- Two of these cross the deck of a robot and carry the rear of its camera lift; 40 a year.
- Datum: centreline, and the top of the deck's rails.
- Below: T-slot rails with M6 nuts, 120 either side of the centreline.
- Above: two steel channels, undersides at 57.15, lying from 138 to 160.2 out on each side. They are welded on.
- Between the channels, over the foot's screws: at the rear foot an aluminium stop bar, 34.9 wide, its underside at 71.9; at the other foot the scissor's arms, down to 96 when the lift is lowered.
- A 32 wide steel strip for a switch runs from one foot to the other, its middle 60 right of the centreline and its underside at 38. It needs an upright face to be welded to.
- Load: up to 240 N of weight. On a 10° side slope the raised lift adds a tipping moment of 37 N m.
- The lift must come off with ordinary keys. Rain and soil.

A closed tube would hide its screws, so I use a channel that is open at the top and at its ends. The stop bar keeps a straight driver off the rear foot's M6 heads, but leaves 64 mm above them, and the arms leave more at the other foot. So a 5 mm L-key goes in with its short leg, which is about 30 mm long. Its long leg swings through 78° at the foot's open end, and a hexagon needs 60°. The foot is S235, 1.9 mm thick, laser-cut with two bends, and painted against rust once it is welded.

The walls are 57.15 mm high to meet the channels, and the foot is 320.3 mm long, flush with their outer faces. It is 76 mm wide, so each channel rests on two walls well apart. The walls also give the switch strip its upright face.

Two 6.6 mm holes in the floor sit over the slots, 240 mm apart. If one foot took the whole tipping moment, its screw would be pulled with 37/0.24 = 154 N, which is little for an M6.

The walls have some small holes and a slot near each end.

The part in build123d (millimetres):

```python
"""Lift foot."""

from build123d import *

SHEET = 1.9
STOUT = 2.66
CLEAR = {3: 3.4, 4: 4.5, 5: 5.5, 6: 6.6, 8: 8.2}  # holes for screws
RAIL_X = 120
TRACK_X = 157.5
FOOT_H = 57.15
FOOT_W = 76
BASE_X = TRACK_X + STOUT
FOOT_HOLE_X = 141
FOOT_HOLES = [(12, 7), (27, 9)]
FOOT_SLOT = (137, 28, 30, 7)
Z = Vector(0, 0, 1)
CUT, SIDES = Mode.SUBTRACT, (1, -1)


def outline(*points):
    """A polygon; a third number rounds that corner."""
    with BuildSketch() as sketch:
        with BuildLine():
            Polyline(*[p[:2] for p in points], close=True)
        make_face()
        for p in points:
            if len(p) > 2:
                fillet(sketch.vertices().sort_by_distance((p[0], p[1], 0))[0], p[2])
    face = sketch.face()
    return face if face.normal_at().Z > 0 else -face


def folded(t, *points):
    """Section of folded sheet: the metal lies to the left of the line through the points."""
    ways = [(Vector(b) - Vector(a)).normalized() for a, b in zip(points, points[1:])]
    line, back = [], []
    for p, before, after in zip(points, ways[:1] + ways, ways + ways[-1:]):
        q = Vector(p) + Z.cross(before + after) * (t / (1 + before.dot(after)))
        turn = before.cross(after).Z
        radii = [(), ()] if abs(turn) < 1e-9 else [(2 * t,), (t,)] if turn > 0 else [(t,), (2 * t,)]
        line.append((*p, *radii[0]))
        back.append((q.X, q.Y, *radii[1]))
    return outline(*line, *reversed(back))


def both(*half):
    """The points of one half, and their mirror images on the way back."""
    return [*half, *[(-p[0], *p[1:]) for p in reversed(half)]]


with BuildPart() as foot:
    extrude(Plane.YZ * folded(SHEET, *both((-FOOT_W / 2, FOOT_H), (-FOOT_W / 2, 0))), BASE_X, both=True)
    with GridLocations(2 * RAIL_X, 0, 2, 1):
        Hole(CLEAR[6] / 2)
    with BuildSketch(Plane.XZ):  # front wall
        for z, d in FOOT_HOLES:
            with Locations((FOOT_HOLE_X, z), (-FOOT_HOLE_X, z)):
                Circle(d / 2)
    extrude(amount=FOOT_W, mode=CUT)
    with BuildSketch(Plane.XZ):  # rear wall
        for s in SIDES:
            with Locations((s * FOOT_HOLE_X, FOOT_HOLES[0][0])):
                Circle(FOOT_HOLES[0][1] / 2)
            with Locations((s * FOOT_SLOT[0], FOOT_SLOT[1])):
                SlotOverall(*FOOT_SLOT[2:])
    extrude(amount=-FOOT_W, mode=CUT)

result = foot.part
```
